Stub axle for one wheel of a rover, driven by a chain sprocket between two bearings. Distances in mm from the outboard face of the outer bearing's ring.

Inboard, all with 20 mm bores or larger:
- bearing ring 0 to 31
- sleeve to 56
- sprocket to 84, keyed
- sleeve to 94.1
- bearing ring to 125.1

Outboard:
- wheel hub 9 to 44, bore 20, keyed
- wheel's middle at 41.5

Both keys are 6 × 6 × 25. Each stack is to be clamped endways by an M8 screw and a plate, 30 in diameter.

Loads: 1.1 kN on the wheel in a bump; chain pull up to 3.1 kN at 59.6 inboard; torque 50 N m. The rover turns and reverses constantly, outdoors in dry weather. 48 a year.

Both stacks need something to clamp against, so a 27 mm collar, 9 mm long, stands between them. The inboard seat is 124 mm long and the outboard one 34.5 mm, 1.1 and 0.5 mm shorter than their stacks, so the end plates press on the rings and the hub and not on the axle.

I turn it from C45 against the tailstock. The seats are 19.98 mm; 8 µm of zinc brings them to just under 20 mm. Both ends are tapped M8, 18 mm deep. The two keyways, 3.5 mm deep, lie on one side, so they are milled without turning the axle over.

The worst section is the sprocket's keyway. The chain bends it with 72 N m and the wheel with 33 N m at right angles, together 79 N m. The keyed section has 642 mm³, which gives 123 MPa. In torsion it has 1428 mm³, so the full 50 N m adds 35 MPa of shear; acting together they equal √(123² + 3 × 35²) = 137 MPa. C45 yields at about 300 MPa. As the axle turns under this load, fatigue at the keyway is still to be tested.

CAD program (FreeCAD, mm):

```python
"""Axle. The origin is on the shoulder that the outer bearing stands against; z points outboard."""

import FreeCAD as App
import Part
from FreeCAD import Vector

HALF_W = 230
COVER_T = 2
COVER_PLAY = 0.4  # a side, between the rover's cover and its hull
HULL_X = HALF_W - COVER_T - COVER_PLAY
BEARING_RING = 31
BEARING_BACK = 2.3
AXLE_D, AXLE_PLAY, AXLE_SEAT, COLLAR_D, COLLAR_L, HUB_SEAT, AXLE_THREAD = 20, 0.02, 124, 27, 9, 34.5, 18
KEY_W = 6
KEY_L = 25
KEY_DEPTH = 3.5
LONG_SLEEVE = 25
TOOTH_W = 7.2
SPROCKET_L = 28
CHAIN_W = HULL_X + BEARING_BACK - LONG_SLEEVE - TOOTH_W / 2
SPROCKET_END_W = CHAIN_W + TOOTH_W / 2 - SPROCKET_L
SHOULDER_W = HULL_X + BEARING_BACK + BEARING_RING
AXLE_KEYS = (SPROCKET_END_W + SPROCKET_L / 2 - SHOULDER_W, COLLAR_L + HUB_SEAT / 2)  # middles, from the axle's shoulder


def keyway(z):
    x, y, h = AXLE_D / 2 - KEY_DEPTH, KEY_W / 2, (KEY_L - KEY_W) / 2
    a, b = Vector(x, -y, z - h), Vector(x, y, z - h)
    c, d = Vector(x, y, z + h), Vector(x, -y, z + h)
    outline = Part.Wire([
        Part.Arc(a, Vector(x, 0, z - KEY_L / 2), b).toShape(),
        Part.LineSegment(b, c).toShape(),
        Part.Arc(c, Vector(x, 0, z + KEY_L / 2), d).toShape(),
        Part.LineSegment(d, a).toShape(),
    ])
    return Part.Face(outline).extrude(Vector(KEY_W, 0, 0))


r, end = (AXLE_D - AXLE_PLAY) / 2, COLLAR_L + HUB_SEAT
shaft = Part.makeCylinder(r, AXLE_SEAT + end, Vector(0, 0, -AXLE_SEAT))
shaft = shaft.makeChamfer(1, [e for e in shaft.Edges if isinstance(e.Curve, Part.Circle)])
collar = Part.makeCylinder(COLLAR_D / 2, COLLAR_L)
collar = collar.makeChamfer(0.5, [e for e in collar.Edges if isinstance(e.Curve, Part.Circle)])
axle = shaft.fuse(collar).removeSplitter()

for z in (-AXLE_SEAT, end - AXLE_THREAD):
    axle = axle.cut(Part.makeCylinder(4, AXLE_THREAD, Vector(0, 0, z)))  # M8
for z in AXLE_KEYS:
    axle = axle.cut(keyway(z))

result = axle
Part.show(result)
```
